An inductive switch reports a gripper jaw's position, and needs a target whose place along the jaw can be set. Datum: the floor of a slot in the jaw's back, z = 0.

The slot is 8.2 wide and 49 long. An M3 spindle runs along it at z = 4 and is turned from the jaw's end; the target must travel with it, without turning. The switch, 4 mm in diameter, looks down from z = 11 and is sure to respond within 1.2 mm. The channel's ceiling is at z = 10.5.

The target carries no load beyond the robot's shocks and sits in grease. Make it for 1,200 pieces a year, at little cost.

Steel gives an inductive switch its full range, and the target must be cheap, so I choose a plain round nut in free-cutting 11SMnPb30. It is turned from bright bar, parted off and tapped across, then tumbled and blackened against rust.

At 8 mm diameter it fits the slot with 0.2 to spare, so the slot's walls keep it from turning with the spindle. Its height of 10.1 puts the top 0.9 from the switch, inside the sure range of 1.2, and still 0.4 under the ceiling.

The M3 thread crosses the full diameter at z = 4. One turn of the spindle moves the nut 0.5 mm, fine enough to set the switching point. Both rims have a 0.5 chamfer, which leaves a flat 7 mm across, wider than the switch's face.

The model, in FreeCAD:

```python
"""Switch cam. It stands on z = 0, and the switch reads its top; the spindle runs through it along x."""

import FreeCAD as App
import Part
from FreeCAD import Vector

M3 = (3, 0.5, 2.5)
CHANNEL_Z = 46
LIP_THICK = 0.5
SWITCH_Z = CHANNEL_Z + LIP_THICK
CAM_D, CAM_CHAMFER, CAM_Z, SPINDLE_Z = 8, 0.5, 35.5, 39.5
SWITCH_GAP = 0.9  # over the cam; the switch's assured range is 1.2
CAM_HEIGHT = SWITCH_Z - SWITCH_GAP - CAM_Z
CAM_SLOT_WIDTH = 8.2

cam = Part.makeCylinder(CAM_D / 2, CAM_HEIGHT)
cam = cam.makeChamfer(CAM_CHAMFER, [e for e in cam.Edges if isinstance(e.Curve, Part.Circle)])
spindle = Part.makeCylinder(
    M3[0] / 2, CAM_SLOT_WIDTH, Vector(-CAM_SLOT_WIDTH / 2, 0, SPINDLE_Z - CAM_Z), Vector(1, 0, 0)
)
cam = cam.cut(spindle)

result = cam
Part.show(result)
```
